- A thruster's shaft, 5.95 mm across, runs in water at 3,500 rpm in plastic flanged bushes. This piece stops it from being pulled out forward by the propeller.
- Thrust: 50 N, against a bush flange of 12 mm outside and 6 mm bore.
- Along the shaft, from the bush's face: a gap of 0.2 mm, then 6.8 mm to the shaft's end.
- The shaft has one flat, 2.5 mm from the axis and 5 mm long, centred 3.2 mm from the bush's face.
- Room: a fixed cup of 14.6 mm bore surrounds it.
- It must come off with a small key when the bushes are changed.
- Fresh and salt water; 80 a year.

The piece rubs on a plastic bush under water, so it needs a smooth face that does not rust: turned stainless steel 316, passivated.

An M3 set screw on the shaft's flat holds it and comes out with a small key. If the screw slips, the end of the flat stops it. A screw 4 mm long, standing on the flat at 2.5 mm, ends at radius 6.5. That sets the outside at 13 mm: the screw lies flush, and 0.8 mm stays free to the cup.

The bore is 6 mm for the 5.95 shaft. At 6 mm long, the collar centres its screw on the flat after a gap of 0.2 mm and leaves 0.8 mm of shaft behind it. Its face reaches to the edge of the bush's flange, so the pressure is 50 N / 79 mm² = 0.6 MPa. All round edges have 0.3 mm chamfers, which keep burrs off the bush.

CAD program (FreeCAD, mm):

```python
"""Shaft collar. z = 0 is its face toward the bush, 0.2 mm behind the bush's own face; the shaft's end lies toward -z."""

import FreeCAD as App
import Part
from FreeCAD import Vector

SHAFT_COLLAR_D = 13
SHAFT_COLLAR_BORE = 6
SHAFT_COLLAR_L = 6

base = Vector(0, 0, -SHAFT_COLLAR_L)
collar = Part.makeCylinder(SHAFT_COLLAR_D / 2, SHAFT_COLLAR_L, base)
collar = collar.cut(Part.makeCylinder(SHAFT_COLLAR_BORE / 2, SHAFT_COLLAR_L, base))
collar = collar.makeChamfer(0.3, [e for e in collar.Edges if isinstance(e.Curve, Part.Circle)])
collar = collar.cut(
    Part.makeCylinder(1.5, SHAFT_COLLAR_D, Vector(0, 0, -SHAFT_COLLAR_L / 2), Vector(1, 0, 0))
)

result = collar
Part.show(result)
```
